This member runs front to back along the top right of a machine cabinet, between skins whose inner faces are 1,227 mm apart. Measured from its middle, with rear positive, 50.8 mm square legs stand under it at -403 and 588, and cross tubes of the same height butt flush against its inner side. A table lies on top and is held by M6 threaded plugs at -580, -280, 85 and 370 on the centreline. Underneath, a door needs a pivot plug at 455, 14.9 outboard, a stop pin at 316, 13.1 inboard, and an earthing plug at 525 on the centreline. Plugs and pin are 11.1 mm round and welded in. Up to 750 N may press on the front end; 30 are made a year.

The flush cross tubes set the height, so this is 50.8 mm square S235 tube with a 3 mm wall, sawn to 1,227 mm. It runs through in one piece, because the front end overhangs its leg by 185 mm and has to carry load there. 750 N x 185 mm is 139 N m, and with a section modulus near 8,200 mm³ that makes 17 MPa.

Seven holes of 11.2 mm take the plugs and the pin: four in the top wall and three in the bottom. They go through one wall each, so top and bottom don't weaken the same section more than needed. The pivot's hole reaches out to 20.5 mm from the centreline, just where the tube's 5 mm corner begins. It is therefore drilled in a jig, so that the drill can't run off toward the corner.

The model, in build123d:

```python
"""Right top rail."""

from build123d import *

SHEET = 1.52
PLUG_HOLE = 11.2
WIDTH = 1500
DEPTH = 1230
HALF_W = WIDTH / 2
TUBE, TUBE_WALL, TUBE_R = 50.8, 3, 5  # welded frame
FRAME_X = HALF_W - SHEET - TUBE / 2
SIDE_RAIL = DEPTH - 2 * SHEET
TABLE_SCREW_Y = (-580, -280, 85, 370)
DOOR_W = 694
DOOR_Y = 120
DOOR_PIVOT = 12
PIVOT_X = DOOR_W / 2 - DOOR_PIVOT
STOP_PIN_AT = (139, 28)
FRAME_EARTH = (-70, 15)
UP = (0, 0, 1)
DOWN = (0, 0, -1)
LOW, CUT = (Align.CENTER, Align.CENTER, Align.MIN), Mode.SUBTRACT


def facing(point, way):
    return Plane(origin=point, z_dir=way).location


def bosses(points, way, d, length, mode=Mode.ADD):
    with Locations(*[facing(p, way) for p in points]):
        Cylinder(d / 2, length, align=LOW, mode=mode)


def holes(points, way, d, depth):
    bosses(points, way, d, depth, CUT)


def outline(plane, points, radius=0):
    turning = sum(a[0] * b[1] - a[1] * b[0] for a, b in zip(points, points[1:] + points[:1]))
    with BuildSketch(plane) as sketch:
        Polygon(*(points if turning > 0 else points[::-1]), align=None)
        if radius:
            fillet(sketch.vertices(), radius)
    return sketch.sketch


def mirrored(half):
    return half + [(-a, b) for a, b in reversed(half)]


def panel(plane, w, h, radius=0, at=(0, 0)):
    return outline(plane, [(at[0] + a, at[1] + b) for a, b in mirrored([(w / 2, -h / 2), (w / 2, h / 2)])], radius)


def square_tube(length, side=TUBE, wall=TUBE_WALL, radius=TUBE_R, plane=Plane.YZ):
    extrude(panel(plane, side, side, radius), length / 2, both=True)
    extrude(panel(plane, side - 2 * wall, side - 2 * wall, radius - wall), length / 2, both=True, mode=CUT)


def by_pivot(side, ahead=0, inward=0):
    """A place beside a door's pivot."""
    return side * (HALF_W - DOOR_PIVOT - inward), DOOR_Y + PIVOT_X - ahead


side = 1

with BuildPart() as rail:
    square_tube(SIDE_RAIL, plane=Plane.XZ)
    holes([(0, y, TUBE / 2) for y in TABLE_SCREW_Y], DOWN, PLUG_HOLE, TUBE_WALL)
    holes([(x - side * FRAME_X, y, -TUBE / 2) for x, y in (by_pivot(side), by_pivot(side, *STOP_PIN_AT), by_pivot(side, *FRAME_EARTH))], UP, PLUG_HOLE, TUBE_R)

result = rail.part
```
